A soft robot arm for surgical research has two bending sections, and this part is the body of one: air in any of its three chambers must bend it away from that chamber, up to 30° every way within 2.5 bar, and it must survive 3 bar. It is glued between two 11.75 mm disks with faces 27.5 mm apart, whose plugs reach 1.25 mm into the chambers; a 1.67 mm catheter on the axis takes the lengthwise pull, and three 0.6 mm air tubes must slide beside it, centred 1.7 mm out and 120° apart. Two 0.12 mm threads, wound at 5.44 mm radius inside the part, take the hoop pull; twenty are needed a year, for a dry laboratory.

The body must be soft enough to bend on some ten newton millimetres, so it is 28 Shore A silicone, cast straight. One section runs the whole 27.5 mm, and wax cores that melt out leave the chambers without dragging on thin walls.

At 11.75 mm outside, a 0.75 mm wall buries the threads under 0.375 mm of rubber. Each chamber keeps 19 mm² at 3.4 mm from the axis, or 6.5 N mm per bar.

The partitions are only 0.8 mm thick, so a filled chamber spreads and pushes the core aside, which lengthens its lever. Corners are rounded 0.35 mm.

The hub has a 2 mm bore for the catheter. Three 1.4 mm side channels open into it, each in line with a partition, where they take least from the chambers. They leave the tubes free to slide. The hub's wall is 0.8 mm.

The double line down each side, 0.1 mm high, is the mould's seam.

CAD program (build123d, mm):

```python
"""Silicone segment."""

import functools
import math
from build123d import *

ARM_D = 11.75
SOFT_LENGTH = 25  # free to bend, between the plugs of two disks
PLUG_LENGTH = 1.25  # each disk reaches so far into the chambers
SEGMENT_LENGTH = SOFT_LENGTH + 2 * PLUG_LENGTH
OUTER_WALL = 0.75
CHAMBER_R = ARM_D / 2 - OUTER_WALL
CHAMBERS, PARTITION, CHAMBER_FILLET = 3, 0.8, 0.35
HUB_BORE, HUB_WALL = 2, 0.8  # the core backs the hub from inside
CHANNEL_D, CHANNEL_AT = 1.4, 1.5  # a side channel of the hub in line with each partition
SEAM, SEAM_WIDTH = 32, 1.3  # the mould's double line down each side: its bearing from a partition, and from line to line
BEAD_D, BEAD_HEIGHT = 0.5, 0.1  # each of those lines


@functools.cache
def hub_section(wall=0):
    """The three-lobed hollow of the hub, or with a wall its outside."""
    with BuildSketch() as hub:
        Circle(HUB_BORE / 2 + wall)
        with PolarLocations(CHANNEL_AT, CHAMBERS):
            Circle(CHANNEL_D / 2 + wall)
    return hub.sketch


@functools.cache
def chamber_section(inset=0):
    """The three air chambers, or with an inset the plugs that fit them."""
    hub = hub_section(HUB_WALL + inset)
    with BuildSketch() as chambers:
        Circle(CHAMBER_R - inset)
        add(hub, mode=Mode.SUBTRACT)
        with PolarLocations(ARM_D / 4, CHAMBERS):
            Rectangle(ARM_D / 2, PARTITION + 2 * inset, mode=Mode.SUBTRACT)
        fillet(chambers.vertices(), CHAMBER_FILLET)
    return chambers.sketch


def skin_section():
    """The outside, with the mould's double line on each side."""
    bead_r = ARM_D / 2 + BEAD_HEIGHT - BEAD_D / 2
    with BuildSketch() as skin:
        Circle(ARM_D / 2)
        for side in (-1, 1):
            with PolarLocations(bead_r, 2, SEAM + side * math.degrees(SEAM_WIDTH / ARM_D)):
                Circle(BEAD_D / 2)
    return skin.sketch


# First pour and cover cure into one rubber round the threads, and are one piece here
# The partitions are meant to give: a filled chamber spreads and pushes the core aside, which lengthens its lever.
skin, chambers, hub = skin_section(), chamber_section(), hub_section()
with BuildPart() as body:
    with BuildSketch():
        add(skin)
        add(chambers, mode=Mode.SUBTRACT)
        add(hub, mode=Mode.SUBTRACT)
    extrude(amount=-SEGMENT_LENGTH)

result = body.part
```
